This is the left half of a toy robot's pelvis, which hangs from the torso and carries both hips. Sizes run from the hip axis (forward, up) and outward from the middle seam.

- Torso floor: 1.4 mm thick, underside 10.9 up, with a slot 28.5 mm wide and 26.3 mm long.
- Hip shaft: 8.5 mm, tapering 0.85° a side outward from 8.5 out; turns 12° each way. Its lever fills 5.5 to 8.5 out.
- Steel rod pin: 3 mm, at (−11, −2.5), held fast in both halves. A thigh rod pulls on it 28 out on each side.
- Rocker: lies fore and aft on the seam at hip height. Journals are 5 mm up to 14.45 forward and 4 mm from 15.55 to 17.8, with a 5.9 mm collar between.
- Right half: 4.4 mm screw posts, 1 mm proud, at (14.9, 6.3) and (−15.6, 6.3). They take 2.3 × 8 mm thread-forming pan head screws, driven from the left.
- Two 0.9 mm leads pass down the outside, 7.3 forward.
- The thigh starts 14.5 out.

Loads: 55 N on the hip, 82 N on the rod pin. 200,000 a year.

Everything here turns or hangs on one moulding, so I make it in ABS with all bearings drawn from the core.

A neck passes through the torso's slot and a 1.6 mm flange lies on its floor. The gap for that 1.4 mm floor is 1.7 mm.

The hip bore follows the shaft's taper with 0.15 mm of play, in a sleeve from 8.65 to 14 mm out. The rod pin is pressed into a 2.96 mm hole 5.35 mm long in each half, whose middle is 11.3 mm out. The thigh rods pull on it 28 mm out. At worst they pull opposite ways with 82 N each, which puts 82 × 28 / 11.3 = 203 N on each hole and gives 203 / (3 × 5.35) = 12.6 MPa on average. ABS yields at about 40 MPa.

Two cross walls carry the rocker in half bores, 0.1 mm over its journals. The collar runs between them and fixes it lengthwise. The front screw boss is 7.2 mm across and would touch the collar, so it is relieved there.

A groove 2.6 mm wide and 2 mm deep takes the leads clear of the thigh. The outer face is at 14 mm.

The part in CadQuery (millimetres):

```python
"""Left pelvis. x is forward and y the height above the floor, with the hip axis at y = 141.5.
It is drawn from the seam, z = 0, toward +z and mirrored at the end, so that outward is -z in the result."""

import math
import cadquery as cq


def slope(degrees):
    return math.tan(math.radians(degrees))


WALL = 1.4
RIB = 1.2
DRAFT = 1.0
FINE_DRAFT = 0.85
PIN_DRAFT = 0.6
PLAY = 0.15  # between pieces that move: a side, but on the diameter in the hip bore
CLEAR_D = 2.5
WELL_D = 5
POST_D, BOSS_D = 4.4, 7.2  # round a pilot; round a well
SPIGOT, SEAT = 1, 2.6  # a post reaches so far into its boss; the head bears so far over the parting
LEAD_IN = 0.4  # chamfer at the mouth of a bore or socket
HIP = (0, 141.5)
SHELF_Z = 152.4
PELVIS_W = 14  # half width
PELVIS = [(20, SHELF_Z), (18.7, 143.5, 20), (14.5, 129, 12), (-15.5, 129, 12), (-20, 140, 15), (-20.5, SHELF_Z)]
PELVIS_NECK, PELVIS_FLANGE = 13, 16.5  # half lengths
PELVIS_SCREWS = [(14.9, 147.8), (-15.6, 147.8)]
HIP_SHAFT_D = 8.5
HIP_SLEEVE_D = 11.3
LEVER_Y = 5.5
LEVER_T = 3
ROCKER_D = 5
ROCKER_TIP_D = 4
ROCKER_RIB, ROCKER_WALL, ROCKER_END, STOUT_RIB = 12.6, 15.8, 17.8, 1.6  # where its two bearings start, its tip, and the first bearing's thickness
CLOSE_PLAY = 0.1  # on the diameter, where play would let the body flop
ROD_HUB_D = 6
ROD_PIN_D = 3
GROOVE_X, GROOVE_W, GROOVE_DEPTH = 7.3, 2.6, 2  # the motor's leads are laid into the side of the pelvis from outside
THIGH_ROD_OFFSET = (-11, -2.5)
ROD_TOP = (HIP[0] + THIGH_ROD_OFFSET[0], HIP[1] + THIGH_ROD_OFFSET[1])


def outline(corners, inset, z):
    """A convex, clockwise polygon of corners (x, y) or (x, y, radius), drawn in by inset, at the height z."""
    points, count = [cq.Vector(c[0], c[1], z) for c in corners], len(corners)
    bends = []
    for i, corner in enumerate(corners):
        a = (points[i] - points[i - 1]).normalized()
        b = (points[(i + 1) % count] - points[i]).normalized()
        tip = points[i] + cq.Vector((a + b).y, -(a + b).x, 0) * (inset / (1 + a.dot(b)))
        if len(corner) < 3:
            bends.append([tip])
            continue
        r, half = corner[2] - inset, a.getAngle(b) / 2
        bends.append([tip - a * (r * math.tan(half)), tip + (b - a).normalized() * (r / math.cos(half) - r), tip + b * (r * math.tan(half))])
    edges = []
    for bend, following in zip(bends, bends[1:] + bends[:1]):
        if len(bend) > 1:
            edges.append(cq.Edge.makeThreePointArc(*bend))
        edges.append(cq.Edge.makeLine(bend[-1], following[0]))
    return cq.Wire.assembleEdges(edges)


def prism(corners, z0, z1, inset=0.0, draft=DRAFT):
    """The outline from z0 up to z1. It narrows upward by draft."""
    wires = [outline(corners, inset, z0), outline(corners, inset + (z1 - z0) * slope(draft), z1)]
    return cq.Workplane(obj=cq.Solid.makeLoft(wires, True))


def oblong(x0, x1, y0, y1, z0, z1, inset=0.0, draft=DRAFT):
    """A rectangular prism. It narrows upward by draft, or widens if that is negative."""
    length, width = x1 - x0 - 2 * inset, y1 - y0 - 2 * inset
    narrowing = 2 * (z1 - z0) * slope(draft)
    return (
        cq.Workplane("XY", origin=((x0 + x1) / 2, (y0 + y1) / 2, z0))
        .rect(length, width)
        .workplane(offset=z1 - z0)
        .rect(length - narrowing, width - narrowing)
        .loft(ruled=True)
    )


def peg(at, d, z0, z1, draft=DRAFT):
    """A round prism, d across at z0."""
    top = d / 2 - (z1 - z0) * slope(draft)
    return cq.Workplane(obj=cq.Solid.makeCone(d / 2, top, z1 - z0, cq.Vector(at[0], at[1], z0)))


def turned(profile, at):
    """A solid of revolution about z from (radius, z) corners."""
    return cq.Workplane("XZ", origin=(at[0], at[1], 0)).polyline(profile).close().revolve(360, (0, 0), (0, 1))


def web(x0, x1, y, bottom, top, thick=RIB):
    """A rib along x."""
    return oblong(x0, x1, y - thick / 2, y + thick / 2, bottom, top, draft=-FINE_DRAFT)


def half_bore(d, start, end):
    """The half above the parting of a bore along the rocker's axis."""
    bore = cq.Workplane("YZ", origin=(start - 1, HIP[1], 0)).circle(d / 2).extrude(end - start + 2)
    return bore.intersect(oblong(start, end, HIP[1] - d, HIP[1] + d, 0, d))


floor, bearing = SHELF_Z + WALL + 2 * PLAY, LEVER_Y + LEVER_T + PLAY
groove = (GROOVE_X - GROOVE_W / 2, GROOVE_X + GROOVE_W / 2, 125, 162)

skin = (
    prism(PELVIS, 0, PELVIS_W, draft=FINE_DRAFT)
    .union(oblong(-PELVIS_NECK, PELVIS_NECK, 150, floor + 0.5, 0, PELVIS_W, draft=FINE_DRAFT))
    .union(oblong(-PELVIS_FLANGE, PELVIS_FLANGE, floor, floor + 1.6, 0, PELVIS_W, draft=FINE_DRAFT))
    .cut(oblong(*groove, PELVIS_W - GROOVE_DEPTH, PELVIS_W + 1, draft=-DRAFT))
)

# The seat of a steel pin, with a lead-in at its mouth
pin_r = (ROD_PIN_D - 0.04) / 2
skin = skin.cut(turned([(0, PELVIS_W), (pin_r + 0.3, PELVIS_W), (pin_r, PELVIS_W - 0.3), (pin_r, bearing - 1), (0, bearing - 1)], ROD_TOP))

well_top = PELVIS_W + 1
well = [
    (0, -1),
    (CLEAR_D / 2, -1),
    (CLEAR_D / 2, SEAT),
    (WELL_D / 2, SEAT),
    (WELL_D / 2 + (well_top - SEAT) * slope(FINE_DRAFT), well_top),
    (0, well_top),
]
for at in PELVIS_SCREWS:
    skin = skin.cut(turned(well, at))

core = (
    prism(PELVIS, 0, PELVIS_W - WALL, WALL, FINE_DRAFT)
    .union(oblong(-PELVIS_NECK, PELVIS_NECK, 145, 160, 0, PELVIS_W - WALL, WALL, FINE_DRAFT))
    .cut(peg(HIP, HIP_SLEEVE_D, bearing, PELVIS_W, -FINE_DRAFT))
)
for x, y in PELVIS_SCREWS:
    core = core.cut(web(min(x, math.copysign(22, x)), max(x, math.copysign(22, x)), y, 0, PELVIS_W, 2.8))
for x0, x1 in ((ROCKER_RIB, ROCKER_RIB + STOUT_RIB), (ROCKER_WALL, 23)):  # the rocker's bearings
    core = core.cut(oblong(x0, x1, HIP[1] - 4, 147, 0, PELVIS_W, draft=-PIN_DRAFT))
core = (
    core
    # the rod pin's seat
    .cut(peg(ROD_TOP, ROD_HUB_D + 0.4, bearing, PELVIS_W, -FINE_DRAFT))
    .cut(web(-22, -4.8, ROD_TOP[1], bearing + 0.4, PELVIS_W))
    .cut(oblong(*groove, PELVIS_W - GROOVE_DEPTH - RIB, PELVIS_W, -RIB, -DRAFT))
    .union(half_bore(ROCKER_D + CLOSE_PLAY, ROCKER_RIB - 1, ROCKER_WALL - 0.5))
    .union(half_bore(ROCKER_TIP_D + CLOSE_PLAY, ROCKER_WALL - 1, ROCKER_END + 2))
    .union(peg(HIP, HIP_SHAFT_D + PLAY, LEVER_Y + LEVER_T, PELVIS_W + 1, FINE_DRAFT))
    .union(peg(HIP, HIP_SHAFT_D + PLAY + 2 * LEAD_IN, bearing, bearing + 1, 45))
)
for at in PELVIS_SCREWS:
    core = core.cut(peg(at, BOSS_D, 0, PELVIS_W, -FINE_DRAFT))
core = core.union(cq.Workplane("XY").pushPoints(PELVIS_SCREWS).circle((POST_D + 0.2) / 2).extrude(SPIGOT))
core = core.union(half_bore(ROCKER_D + 1.3, ROCKER_RIB + STOUT_RIB + 0.05, ROCKER_WALL - 0.05))  # for the rocker's collar

result = skin.cut(core).mirror("XY")
```
